Seven laboratory tools hang from this shelf on a wall rack. Depths run from the back plate's face, x from the first place; places are 50.8 mm apart.

- Plate: groove 6.55 mm wide, 3.2 mm deep, from x = −32.2 to 333.2.
- Brace below: 6.35 mm thick at x = 177.8, 49 mm deep, rising 3.2 mm into the shelf.
- Places 1 and 2: multichannel pipettes, necks to 23 mm. Places 3 to 6: single-channel, necks to 20 mm.
- Hook tips start 14 mm behind the neck; up to 25 × 11 mm (multichannel) or 22 × 8 mm.
- A lower shelf, 82.5 mm down, stops the bodies at depths 62.5 and 44 mm. Lean: 10° at most.
- Place 7: pipette aid, cone 20 to 32 mm.
- Tools go in from the front, the aid from above; knocks must not free them.
- Proof load 42 N; 1 mm sag under 14 N.
- See-through, ethanol-wiped, kind to gloves.
- 200 yearly, no moulds.

Each pipette needs a notch for its neck and a slot that traps the hook's tip. Notch bottoms at 60 and 36 mm keep the lean to about 6°. The slots begin 12.5 and 12 mm behind them, so a tip starting at 14 mm drops in freely. They measure 28 × 14 and 25.4 × 12 mm. The aid's cone rests in a 25.4 mm hole.

The front stands at 83.8 mm and steps back to 58.4 mm along the single-channel places, which shortens the reach.

I rout it from 6.35 mm clear PETG, which takes ethanol better than acrylic. Across the single-channel slots the proof load gives 42 × 71.8 / (256 × 6.35²/6) = 1.8 MPa.

A slit open to the rear slides over the brace and runs 1.8 mm past it, to drain. Teeth have 5 mm corners and open edges 0.5 mm breaks; the rear edge stays square for cement.

CAD program (build123d, mm):

```python
"""Upper shelf."""

from build123d import *

SHEET = 0.25 * IN
EDGE_BREAK = 0.5  # leads tools into the mouths and spares gloves
JOINT_W = SHEET + 0.2  # cut to each lot of sheet as measured, so that thin cement draws into 0.1 a side
HOUSING_DEPTH = SHEET / 2
PLATE_W = 14.55 * IN
PITCH = 2 * IN
FIRST_PLACE = 1.35 * IN  # from the plate's left end
MULTI_X = [n * PITCH for n in range(2)]
SINGLE_X = [n * PITCH for n in range(2, 6)]
AID_X = 6 * PITCH
MULTI_W, SINGLE_W = 0.95 * IN, 0.83 * IN  # notches
BAY_DEPTH, BAY_MARGIN = 2.3 * IN, 0.9 * IN  # the front is set back along the single-channel places
BAY_LEFT, BAY_RIGHT = SINGLE_X[0] - BAY_MARGIN, SINGLE_X[-1] + BAY_MARGIN
TOOTH_R = 0.2 * IN
UPPER_W, UPPER_DEPTH = 14.35 * IN, 3.3 * IN
UPPER_LEFT = (PLATE_W - UPPER_W) / 2 - FIRST_PLACE
UPPER_MULTI_SEAT, UPPER_SINGLE_SEAT = 60, 36  # depth of the notch bottoms
MULTI_SLOT, MULTI_SLOT_Y = (28, 14), 40.5  # slots for the finger hooks
SINGLE_SLOT, SINGLE_SLOT_Y = (1 * IN, 12), 18
SLOT_R = 2.8
AID_D, AID_Y = 1 * IN, 2.3 * IN
BRACE_X = (SINGLE_X[1] + SINGLE_X[2]) / 2
SLIT_DEPTH, SLIT_R = 2 * IN, 1.6  # the slits drain through the gap in front of the brace


def front_corners(sketch, depth):
    """The corners of a shelf's teeth, on its front edge and in its bay."""
    return [v for v in sketch.vertices() if min(abs(v.Y + depth), abs(v.Y + BAY_DEPTH)) < 0.01]


def open_edges(shelf, face):
    """The edges of a shelf's underside (0) or top (-1), but for the rear one, which stays square in its housing."""
    return [e for e in shelf.faces().sort_by(Axis.Z)[face].edges() if e.center().Y < 0]


def brace_slit():
    """Open to the rear edge; its round corners lie beyond the brace."""
    with BuildSketch() as slit:
        with Locations((BRACE_X, 0)):
            RectangleRounded(JOINT_W, 2 * SLIT_DEPTH, SLIT_R)
    return slit.sketch


with BuildPart() as shelf:
    with BuildSketch() as outline:
        with Locations((UPPER_LEFT, HOUSING_DEPTH)):
            Rectangle(UPPER_W, HOUSING_DEPTH + UPPER_DEPTH, align=(Align.MIN, Align.MAX))
        with Locations((BAY_LEFT, -BAY_DEPTH)):
            Rectangle(BAY_RIGHT - BAY_LEFT, UPPER_DEPTH, align=(Align.MIN, Align.MAX), mode=Mode.SUBTRACT)
        for places, width, seat in ((MULTI_X, MULTI_W, UPPER_MULTI_SEAT), (SINGLE_X, SINGLE_W, UPPER_SINGLE_SEAT)):
            with Locations([(x, -seat - UPPER_DEPTH / 2) for x in places]):
                SlotOverall(UPPER_DEPTH, width, rotation=90, mode=Mode.SUBTRACT)
        fillet(front_corners(outline, UPPER_DEPTH), TOOTH_R)
    extrude(amount=SHEET)
    with BuildSketch():
        with Locations([(x, -MULTI_SLOT_Y) for x in MULTI_X]):
            RectangleRounded(*MULTI_SLOT, SLOT_R)
        with Locations([(x, -SINGLE_SLOT_Y) for x in SINGLE_X]):
            RectangleRounded(*SINGLE_SLOT, SLOT_R)
    extrude(amount=SHEET, mode=Mode.SUBTRACT)
    with Locations((AID_X, -AID_Y, SHEET)):
        Hole(AID_D / 2)
    chamfer(open_edges(shelf, 0), EDGE_BREAK)
    extrude(brace_slit(), amount=SHEET, mode=Mode.SUBTRACT)
    chamfer(open_edges(shelf, -1), EDGE_BREAK)

result = shelf.part
```
